A crewed submersible's steel sphere has a large hole for its hatch. This part stiffens the edge of that hole and carries the ring on which the hatch sits.

Heights run along the hatch's axis from the sphere's centre.
- Sphere: 482.5 mm outside radius, 12 mm wall, structural steel.
- Hole in the sphere: 690.2 mm, cut parallel to the axis. The shell meets it between heights 320 and 337 mm.
- Seat ring: underside at 352 mm, 610 mm bore, 800 mm outside; it sits on top.
- The 610 mm way for the crew must stay clear.
- Sea pressure: 6.1 MPa outside, surface pressure inside.
- Both joints must stay tight for life.
- Needed: 4 a year.

The hole cuts the sphere's wall where it is in compression, so its edge needs a stiff hoop. The shell pushes on that hoop with about 6.1 × 482.5 / 2 × 0.69 = 1.0 kN per mm of rim. On a 345 mm radius that is 350 kN of hoop compression.

I make the hoop a plain cylinder, 690 mm outside, 35 mm thick and 56 mm long. The sea also presses on the 15 mm of it that stand outside the shell, which adds 6.1 × 15 × 345 = 32 kN. Its section of 1,960 mm² carries these 382 kN at about 195 MPa even without help from the seat ring, 58% of the 335 MPa at which S355 yields in the 45 mm strip that it is turned from.

It reaches from 296 to 352 mm, so it stands 24 mm inside the shell and 15 mm outside. That puts metal on both sides of the wall and leaves a corner for a weld on each. The 620 mm bore stays 5 mm behind the seat ring's edge all round.

A straight cylinder can be cut as a strip, rolled and closed with one seam. Rolling leaves it out of round by millimetres, and the hole in the sphere gives it only 0.1 mm all round. So the strip is 45 mm thick and 60 mm wide, is rolled hot, and is turned to size after the seam is welded. For four a year that needs neither a forging nor a die.

The part in FreeCAD (millimetres):

```python
"""Hatch collar. z = 0 is its lower end, 296 mm from the sphere's centre; z runs outward along the hatch's axis."""

import FreeCAD as App
import Part
from FreeCAD import Vector

HATCH_COLLAR_R, HATCH_COLLAR_T, HATCH_COLLAR_L = 345, 35, 56

bore = 2 * (HATCH_COLLAR_R - HATCH_COLLAR_T)
outside = 2 * HATCH_COLLAR_R
length = HATCH_COLLAR_L

result = Part.makeCylinder(outside / 2, length).cut(Part.makeCylinder(bore / 2, length))
Part.show(result)
```
